- Enclosure of a 230 V fused switch unit on an overhead bus duct; dry indoor air; 3,000 a year. It must conduct to earth.
- Datum: middle of the hinge end's lower edge; x along, y across, z up.
- The cover seats on the rim at z 95. Its 4 mm hinge pins lie at x −2.25, z 98.75; its own knuckles fill y ±68 to ±88. Its skirt leaves 192 mm across and x up to 347.
- Insulating blocks are held by M4 threads at x 127, 178.5, 214.5 and 286, y ±28.
- Insulated necks, 30 x 29, pass the floor at x 286, y 0 and ±56.
- An earth contact is riveted below at x 252, y 82, and reaches y 91.5.
- M5 earth posts: floor (85, −82); hinge end wall, y −66, z 74.
- Conduit enters near the hinge end: 28.2 or 34.9 mm.
- Two hanging straps under the floor pull with up to 380 N each.

The box has to be earthed, and it carries the other pieces on its floor and walls, so it is one folded sheet of 1.5 mm DC01. A turret punch cuts the blank and forms the knockouts, a brake folds it, and 12 mm laps inside the end walls are spot welded at the corners.

It is 340 x 186 x 95 mm. The width keeps the earth contact, which reaches y 91.5, under the floor, and leaves 3 mm a side inside the cover's skirt.

The 1.5 mm sheet is too thin for good M4 threads, so the floor has 7.1 mm holes for clinched standoffs. The windows for the necks are 31 x 30, half a millimetre clear all round.

Two 20 mm hinge knuckles are curled from the end wall itself to a 4.5 mm bore. They end 0.4 mm short of the cover's knuckles. Conduit has a 34.9 mm knockout in one side, a 28.2 mm one in the end, and an open 28.2 mm hole in the other side.

The model, in CadQuery:

```python
"""Box."""

import cadquery as cq

LENGTH, WIDTH, HEIGHT = 340, 186, 95
SHEET = 1.5
LAP, LAP_Z, LAP_GAP, RELIEF = 12, 9, 0.15, 3  # the corner laps are drawn with the gap that their spot welds close
KO_X, KO_Z, KO_STEP = 32, 32, 1
KO_END, KO_SIDE = 28.2, 34.9  # knockouts for 3/4 and 1 inch conduit
EMBOSS_H, BEAD, BEADS, BEAD_RING = 0.5, (6, 1.5), 12, 19.5  # the rings round the 3/4 inch entries are embossed
M5 = 5
PLAY = 0.4
STANDOFF = 7.1
EARTH_STUD = (85, -82, 0)
BOX_STUD = (0, -66, 74)
PITCH = 56
POLES = (-PITCH, 0, PITCH)
BETWEEN = (-PITCH / 2, PITCH / 2)
LOAD_X = 127
SWITCH_SCREW_X = 178.5
HOOD_SCREW_X = 214.5
STAB_X = 286
NECK_L = 30
NECK_W = 29
NECK_WINDOW = (NECK_L + 1, NECK_W + 1)
RIVET_PITCH = 9
RIVET_HOLE = 3.1
EARTH_AT = (252, 82)  # the earth contact grips the duct's earth bar; it reaches lower than the live contacts, so it makes first
PIN = 4
CURL = 2.25  # radius of the knuckles' bore; its play on the pin lets the cover seat
HINGE_X, HINGE_Z = -CURL, HEIGHT + SHEET + CURL
HINGE_Y, KNUCKLE_W, KNUCKLE_ROOT = 68, 20, 5  # the cover's knuckles stand outside the box's, near its stiff lips
UP = (True, True, False)


def channel(length, width):
    """Sheet bent to a U that runs along x, open upward."""
    outer = cq.Workplane("XY").box(length, width, HEIGHT, centered=UP).edges("|X and <Z").fillet(2 * SHEET)
    inner = (
        cq.Workplane("XY", origin=(0, 0, SHEET))
        .box(length, width - 2 * SHEET, HEIGHT - SHEET, centered=UP)
        .edges("|X and <Z")
        .fillet(SHEET)
    )
    return outer.cut(inner)


def knuckle(y):
    """Three quarters of a curl round the hinge pin, open toward +x, -z, with its root; it runs from y toward -y."""
    return (
        cq.Workplane("XZ", origin=(HINGE_X, y, HINGE_Z))
        .circle(CURL + SHEET)
        .circle(CURL)
        .extrude(KNUCKLE_W)
        .moveTo(0, -2 * PIN)
        .rect(2 * PIN, 2 * PIN, centered=False)
        .cutBlind(KNUCKLE_W)
        .moveTo(-HINGE_X, -KNUCKLE_ROOT)
        .rect(SHEET, KNUCKLE_ROOT, centered=False)
        .extrude(KNUCKLE_W)
    )


FLOOR_STANDOFFS = [(x, y) for x in (LOAD_X, SWITCH_SCREW_X, HOOD_SCREW_X, STAB_X) for y in BETWEEN]
EARTH_RIVETS = [(EARTH_AT[0] + s * RIVET_PITCH / 2, EARTH_AT[1]) for s in (-1, 1)]
FAR_KO = cq.Plane.named("XZ", (KO_X, WIDTH / 2, KO_Z))
NEAR_KO = cq.Plane.named("ZX", (KO_X, -WIDTH / 2, KO_Z))
END_KO = cq.Plane.named("YZ", (0, 0, KO_Z))

t = SHEET
box = channel(LENGTH - 6 * t - 2 * LAP_GAP, WIDTH).translate((LENGTH / 2, 0, 0))

# end walls, which widen above the corner reliefs
ends = channel(WIDTH - 6 * t, LENGTH).rotate((0, 0, 0), (0, 0, 1), 90).translate((LENGTH / 2, 0, 0))
wings = (
    cq.Workplane("XY", origin=(LENGTH / 2, 0, 2 * t + RELIEF))
    .pushPoints([(-(LENGTH - t) / 2, 0), ((LENGTH - t) / 2, 0)])
    .box(t, WIDTH - 2 * t, HEIGHT - 2 * t - RELIEF, centered=UP)
)
box = box.union(ends).union(wings)

# corner laps, spot welded inside the end walls
lap_plane = cq.Plane.named("XY", (LENGTH / 2, 0, LAP_Z))
lap_h = HEIGHT - LAP_Z
laps = (
    cq.Workplane(lap_plane)
    .box(LENGTH - 2 * t - 2 * LAP_GAP, WIDTH, lap_h, centered=UP)
    .edges("|Z")
    .fillet(2 * t)
    .cut(
        cq.Workplane(lap_plane)
        .box(LENGTH - 4 * t - 2 * LAP_GAP, WIDTH - 2 * t, lap_h, centered=UP)
        .edges("|Z")
        .fillet(t)
    )
    .cut(cq.Workplane(lap_plane).box(LENGTH, WIDTH - 2 * LAP, lap_h, centered=UP))
)
box = box.union(laps)

# two hinge knuckles
for y in (PLAY + KNUCKLE_W - HINGE_Y, HINGE_Y - PLAY):
    box = box.union(knuckle(y))

# knockouts, sheared inward, and the embossed rings; the far entry is open
for wall_face, d in (NEAR_KO, KO_SIDE), (END_KO, KO_END):
    box = box.union(cq.Workplane(wall_face).circle(d / 2).extrude(t + KO_STEP))
    box = box.cut(cq.Workplane(wall_face).circle(d / 2).extrude(KO_STEP))

bead = (
    cq.Workplane("XY")
    .rect(BEAD[1] + 2 * EMBOSS_H, BEAD[0] + 2 * EMBOSS_H)
    .workplane(offset=EMBOSS_H)
    .rect(BEAD[1], BEAD[0])
    .loft(ruled=True)
    .val()
)


def embossing(depth):
    """The far entry's dish and the end entry's beads, from this depth inward."""
    dish = (
        cq.Workplane(FAR_KO)
        .workplane(offset=depth)
        .circle(KO_SIDE / 2 + EMBOSS_H)
        .extrude(EMBOSS_H, taper=45)
    )
    ring = (
        cq.Workplane(END_KO)
        .workplane(offset=depth)
        .polarArray(BEAD_RING, 0, 360, BEADS)
        .eachpoint(lambda loc: bead.moved(loc), True)
    )
    return dish, ring


for tool in embossing(t):
    box = box.union(tool)
for tool in embossing(0):
    box = box.cut(tool)
box = box.cut(cq.Workplane(FAR_KO).circle(KO_END / 2).extrude(t + EMBOSS_H))

# holes for standoffs, studs and rivets, and the necks' windows
box = (
    box.copyWorkplane(cq.Workplane("XY"))
    .pushPoints(FLOOR_STANDOFFS)
    .circle(STANDOFF / 2)
    .cutBlind(t)
    .pushPoints([EARTH_STUD])
    .circle(M5 / 2)
    .cutBlind(t)
    .pushPoints(EARTH_RIVETS)
    .circle(RIVET_HOLE / 2)
    .cutBlind(t)
    .pushPoints([(STAB_X, y) for y in POLES])
    .rect(*NECK_WINDOW)
    .cutBlind(t)
    .copyWorkplane(cq.Workplane("YZ", origin=BOX_STUD))
    .circle(M5 / 2)
    .cutBlind(t)
)

result = box
```
